The underside of a busway housing is open along its 2,822 mm and must be closed wherever no tap-off box hangs, with no way in over 1 mm wide in view; the last 34 mm at each end are hidden by joints. Taking x from the centre plane and heights from the run's underside, the housing has inward shelves with tips at x = ±62.5 and tops at 14.5, skirts at x = ±65 that end at 2.5, and a ceiling at 19 above the shelves, while insulators hang down to 4.3. A fitter takes out about 200 mm by hand at any place, without tools, and puts it back later; the pieces must not creep along as the housing warms from 20 to 57 °C, nothing may hang below height 0, and 140,000 are needed a year.

Repeated snapping by hand needs a tough, springy plastic near live parts: polycarbonate V0, moulded with 1.2 mm walls. The cover is a shallow trough. Its web lies 0.4 mm below the insulators, and its legs rise past the shelves.

Barbs of 0.8 mm rest on the shelves, with a 20° ramp for pressing in. Each leg is moulded 0.6 mm too wide for the shelves, so it presses outward and resists creeping. A rib under the middle gives a grip; pulling it bows the web and draws the barbs inward.

The shelves press each leg in by 0.6 mm, 11.4 mm above the web, which bows the 125 mm web down by 0.6 / 11.4 × 125 / 4 = 1.6 mm. At 57 °C the cover has outgrown the housing by 62.5 × (68 − 23)e-6 × 37 = 0.1 mm a side, and the bow is 0.7 / 11.4 × 125 / 4 = 1.9 mm. Under a flat web, a rib and a sprue's stub that reach down to height 0 would hang that far too low. So the web is moulded as a shallow roof, 1.8 mm higher in the middle than at its edges, and the rib and stub are 2.1 mm high, not 2.5 mm, which puts their ends at height 2.2 before fitting. Once fitted, the web lies nearly flat: 4.3 − (3.7 + 1.8 − 1.6) = 0.4 mm below the insulators at 20 °C, and with the rib still 2.2 − 1.9 = 0.3 mm above the limit at 57 °C.

Fourteen pieces of 201 mm take 2,814 mm and leave 8 spare. Warming by 37 K uses 2,814 × (68 − 23)e-6 × 37 = 4.7 mm of that. They sit 0.2 mm apart, and the rest of the spare length hides under the joints. The ends are drafted both ways from the barbs' underside, where the mould parts.

CAD program (OpenSCAD, mm):

```openscad
// Slot cover. Thumbs on its edges press it in. A pull on the middle rib bows the web and draws the barbs off the shelves.

$fn = 96;
eps = 0.01;

PLAY = 0.3;  // between profiles that slide into each other
DRAFT = 1;
WALL = 2;
EDGE_R = 0.4;
SIDE_X = 69;
GRIP_Z = [21, 33];
FLOOR_Z = GRIP_Z[0] - WALL;
SKIRT_Z = 2.5;
MOUTH_X = 62.5;
SHELF_Z = 14.5;
COVER_L = 201;
COVER_T = 1.2;
PRELOAD = 0.6;
BARB = 0.8;
RAMP = 20;
STUB_D = 3;
ARCH = 1.8;  // the web's middle is moulded higher, since the shelves' squeeze bows it down by 1.6 to 1.9
RIB_H = 2.1;

function mirrored(half) = [for (i = [len(half) - 1 : -1 : 0]) [-half[i][0], half[i][1]]];

// A closed outline from its right half.
function both_sides(half) = concat(half, mirrored(half));

function xy(p) = [p[0], p[1]];

// The arc of radius r that rounds the corner p between its neighbours a and b.
function fillet(a, p, b, r) =
    let (
        u = (a - p) / norm(a - p),
        v = (b - p) / norm(b - p),
        half_angle = acos(u * v) / 2,
        centre = p + (u + v) / norm(u + v) * r / sin(half_angle),
        spoke = p + u * r / tan(half_angle) - centre,
        start = atan2(spoke[1], spoke[0]),
        turn = (180 - 2 * half_angle) * sign(cross(p - a, b - p)),
        steps = ceil($fn * abs(turn) / 360)
    )
    [for (i = [0 : steps]) centre + r * [cos(start + turn * i / steps), sin(start + turn * i / steps)]];

// Rounds the points that carry a radius as their third value.
function rounded(points) = [
    for (i = [0 : len(points) - 1])
        each len(points[i]) == 3
            ? fillet(xy(points[i - 1]), xy(points[i]), xy(points[i + 1]), points[i][2])
            : [points[i]]
];

out = MOUTH_X + PRELOAD;
top = FLOOR_Z - PLAY;
web = SKIRT_Z + COVER_T;
crown = SKIRT_Z + ARCH;  // the underside of the web's middle
foot = crown - RIB_H;  // the lower end of the rib and the stub
nose = out + BARB - (top - SHELF_Z - EDGE_R) * tan(RAMP);
slope = tan(DRAFT / 2);

section = both_sides(rounded([
    [0.5, foot],
    [COVER_T / 2, crown, EDGE_R],
    [out - 0.2, SKIRT_Z, EDGE_R],
    [out, SHELF_Z],
    [out + BARB, SHELF_Z],
    [out + BARB, SHELF_Z + EDGE_R],
    [nose, top],
    [out - COVER_T, top],
    [out - 0.2 - COVER_T, web, EDGE_R],
    [COVER_T / 2, web + ARCH]
]));

module cover() {
    rotate([90, 0, 0])
        linear_extrude(COVER_L + 2 * eps, center = true)
            polygon(section);
}

// the sprue's stub
module stub() {
    h = RIB_H + COVER_T / 2;
    translate([0, 0, foot])
        cylinder(h = h, r1 = STUB_D / 2, r2 = STUB_D / 2 + h * tan(DRAFT));
}

// the ends' draft
module ends() {
    rotate([90, 0, 90])
        linear_extrude(2 * SIDE_X, center = true)
            polygon(both_sides([
                for (z = [-1, SHELF_Z, FLOOR_Z]) [COVER_L / 2 - abs(z - SHELF_Z) * slope, z]
            ]));
}

intersection() {
    union() {
        cover();
        stub();
    }
    ends();
}
```
